Two of these carry the moving bridge of a bench stage, each on its own linear module; 400 are needed a year. Heights are from the module's back, other places from the carriage's middle.

- Below: two guide blocks, 52 mm wide, tops 31.4 high, centred 28.6 mm fore and aft, each with M5 threads at 41 x 26 mm. The carriage must sit square on them without gauging.
- Nut on one carriage: 28 mm body, 47 mm long, axis 47.5 high. Its flange takes four M4 on a 36 mm circle, 35° above and below horizontal.
- Around: body walls 69 mm apart, up to 43 high. A fixed cover, 60 mm wide, runs through between 66 and 71 high.
- Above the cover: a bracket foot with M5 screws at ±37 across, ±34 along, and 5 mm pins at ±37 across.
- Length: at most 105 mm.
- Loads per block: 3.6 kN vertically, 1.8 kN sideways. Nut: 720 N.

The carriage has to reach round a fixed cover, and its section is the same all along. It is extruded in 6063-T6, sawn to 92 mm, then milled where it meets other parts.

Two wings rise outside the cover to 73 mm, 2 mm above its top, and carry the bracket foot.

Underneath, a groove 3 mm deep and 52.2 mm wide takes the 52 mm blocks. They are pressed against one flank, which squares the carriage; the 0.2 mm of room is all at the other. The groove is milled first, and everything else is set from it.

The nut's bore is 28.3 mm, so the nut can find the screw's line before it is tightened. Its top reaches 61.7 mm. The deck is 61 mm high, so a crown 31 mm wide rises to 65 mm and keeps metal over the bore.

The outermost block screws are 4.4 mm from the ends.

The part in CadQuery (millimetres):

```python
"""X carriage."""

import math
import cadquery as cq

SIDES = (-1, 1)
PITCH = {4: 0.7, 5: 0.8}
CLEARANCE = {5: 5.5}
DOWEL_D = 5
DOWEL_DEPTH = 6.5
DOWEL_PRESS = DOWEL_D - 0.02
LEAD_IN = 0.5
NUT_D = 28
NUT_BORE_DEPTH, SCREW_WAY_D = 48, 20
NUT_FLOAT = 0.3  # lets the nut find the screw's line before its flange is tightened
X_NUT_PCD = 36
X_NUT_ANGLE = 35
GUIDE_H = 24
BLOCK_HOLES = 26
FLANGED_W = 52
FLANGED_HOLES = 41
SEAT_ROOM = 0.2  # a rail or X block is pressed against its seat's -X flank, the datum; all the room lies at the other flank
RECESS_DEPTH = 1
X_W = 85
X_LIP = 43
X_AXIS = 47.5
X_FLOOR = 8.4
X_COVER_W = 60
CARRIAGE_L, CARRIAGE_TOP, WING_X, WING_SCREW_Z = 92, 73, 37, 34
CARRIAGE_SOLE, CARRIAGE_DECK, CARRIAGE_CROWN, X_BLOCK_Z = 33.5, 61, (15.5, 65), 28.6
BLOCK_GROOVE_W, BLOCK_GROOVE_DEPTH = FLANGED_W + SEAT_ROOM, 3  # its datum flank squares the carriage
GROOVE_FLANKS = (-FLANGED_W / 2, BLOCK_GROOVE_W - FLANGED_W / 2)
X_RAIL_SEAT = X_FLOOR - RECESS_DEPTH
X_BLOCK_TOP = X_RAIL_SEAT + GUIDE_H
CARRIAGE_BOTTOM = X_BLOCK_TOP - BLOCK_GROOVE_DEPTH


def carriage_section():
    wing, (crown_x, crown_y) = X_COVER_W / 2 + 1.5, CARRIAGE_CROWN
    datum_half, free_half = ([
        (flank, X_BLOCK_TOP), (flank, CARRIAGE_BOTTOM + LEAD_IN), (flank + LEAD_IN, CARRIAGE_BOTTOM), (CARRIAGE_SOLE, CARRIAGE_BOTTOM),
        (CARRIAGE_SOLE, X_LIP + 1.5), (X_W / 2, X_LIP + 1.5), (X_W / 2, CARRIAGE_TOP),
        (wing, CARRIAGE_TOP), (wing, CARRIAGE_DECK), (crown_x, CARRIAGE_DECK), (crown_x, crown_y)] for flank in map(abs, GROOVE_FLANKS))
    return free_half + [(-x, y) for x, y in reversed(datum_half)]


def on_circle(pcd, angles):
    return [(pcd / 2 * math.cos(math.radians(a)), pcd / 2 * math.sin(math.radians(a))) for a in angles]


def tapped(places, size, depth):
    """A tap needs drilled room below it."""
    return places.cboreHole(size - PITCH[size], size, depth, depth + 2 * PITCH[size])


X_NUT_ANGLES = [middle + side * X_NUT_ANGLE for middle in (0, 180) for side in SIDES]

nut_face = cq.Workplane("XY", origin=(0, X_AXIS, CARRIAGE_L / 2))
deck = cq.Workplane("ZX", origin=(0, CARRIAGE_DECK, 0))
wing_tops = cq.Workplane("ZX", origin=(0, CARRIAGE_TOP, 0))

part = (
    cq.Workplane("XY", origin=(0, 0, -CARRIAGE_L / 2))
    .polyline(carriage_section())
    .close()
    .extrude(CARRIAGE_L)
)

# screw way, nut seat and nut threads
nut_d = NUT_D + NUT_FLOAT
part = (
    part.copyWorkplane(nut_face)
    .pushPoints([(0, 0)])
    .hole(SCREW_WAY_D)
    .pushPoints([(0, 0)])
    .cskHole(nut_d, nut_d + 2 * LEAD_IN, 90, NUT_BORE_DEPTH)
)
part = tapped(part.copyWorkplane(nut_face).pushPoints(on_circle(X_NUT_PCD, X_NUT_ANGLES)), 4, 10)

# block holes
block_points = [(a * X_BLOCK_Z + b * BLOCK_HOLES / 2, side * FLANGED_HOLES / 2)
                for side in SIDES for a in SIDES for b in SIDES]
part = part.copyWorkplane(deck).pushPoints(block_points).hole(CLEARANCE[5])

# foot threads
part = tapped(part.copyWorkplane(wing_tops).rarray(2 * WING_SCREW_Z, 2 * WING_X, 2, 2), 5, 11)

# dowel holes, with drilled room below the reamer
dowel_points = [(0, side * WING_X) for side in SIDES]
part = (
    part.copyWorkplane(wing_tops)
    .pushPoints(dowel_points)
    .hole(DOWEL_D - 0.2, DOWEL_DEPTH + 1)
    .pushPoints(dowel_points)
    .cskHole(DOWEL_PRESS, DOWEL_PRESS + 2 * LEAD_IN, 90, DOWEL_DEPTH)
)

result = part
```
